Wires that twist with the forearm of an industrial arm must be held at one point, just before they branch to motors and valves. The nearest solid thing is the side face of an air-valve block. Design the anchor.

Datum: the rear of two M3 threads in that face; the other is 11 mm ahead of it.

- The wires are tied 23.5 mm behind and 22.5 mm below the datum, against the outer side of the anchor, with a 3 mm cable tie.
- Valves stand out past the face. Their tops are 6 mm below the datum, and they begin 10.5 mm behind it and run forward.
- The wires may pull with 20 N in any direction.
- No edge may cut the wires.
- 1,200 arms a year, one each.

A straight strip from the screws to the tie point would cut across the corner of the valves. The anchor is therefore an L: it runs back above the valves, then down behind them. I laser-cut it flat from 2 mm DC01. Zinc plating follows, and it needs no bend.

Both arms are 10 mm wide. The upper one's lower edge is 5 mm below the screws, so it clears the valves by 1 mm. The downward one stays 8 mm behind them. A sideways pull of 20 N at the end bends the upper arm across its screw hole with 20 × 23.5 / 4.23 = 111 MPa, which mild steel bears.

Two 3.4 mm holes take the screws, and a 4 mm eye takes the tie. The corners are rounded by 3 to 8 mm, with 4 mm at the end where the wires lie. That rounds only the outline: the wires also cross the long edges, which the laser leaves square and sharp, and which could cut them. Before plating, the edges of the whole outline and of the eye are therefore rounded to 0.5 mm on both faces. The screw holes stay square, to bear the heads.

The model, in FreeCAD:

```python
"""Tie bar. x runs forward, y up, and z out from the block's face. The datum, the rear screw, is at (-104.5, 18.5, 0)."""

import FreeCAD as App
import Part
from FreeCAD import Vector

CLEAR = {2: 2.4, 3: 3.4, 4: 4.5, 5: 5.5, 6: 6.6}
TIE_BAR_THICK, TIE_BAR_SCREWS, TIE_BAR_EYE = 2, [(-104.5, 18.5), (-93.5, 18.5)], (-128, -4)  # anchors the wires where the forearm's twist ends
TIE_HOLE = 4
TIE_BAR_ROUND = 0.5  # on the edges that the wires and their tie cross


def outline(points, thick):
    """A plate through corners (u, v) or (u, v, radius)."""
    corners = [Vector(p[0], p[1], 0) for p in points]
    plate = Part.Face(Part.makePolygon(corners + corners[:1])).extrude(Vector(0, 0, thick))
    for u, v, radius in (p for p in points if len(p) == 3):
        middle = Vector(u, v, thick / 2)
        plate = plate.makeFillet(radius, [e for e in plate.Edges if e.CenterOfMass.distanceToPoint(middle) < 0.01])
    return plate


def cut_holes(shape, points, d):
    return shape.cut([Part.makeCylinder(d / 2, TIE_BAR_THICK + 2, Vector(u, v, -1)) for u, v in points])


(x, z), (front, top), half = TIE_BAR_EYE, TIE_BAR_SCREWS[1], 5
blank = outline([(front + half, top + half, 3), (x - half, top + half, 8), (x - half, z - half, 4), (x + half, z - half, 4), (x + half, top - half, 3), (front + half, top - half, 3)], TIE_BAR_THICK)
piece = cut_holes(blank, [TIE_BAR_EYE], TIE_HOLE)
piece = piece.makeFillet(TIE_BAR_ROUND, [e for e in piece.Edges if abs(e.CenterOfMass.z - TIE_BAR_THICK / 2) > 0.1])
piece = cut_holes(piece, TIE_BAR_SCREWS, CLEAR[3])  # cut last, so that their edges stay square

result = piece
Part.show(result)
```
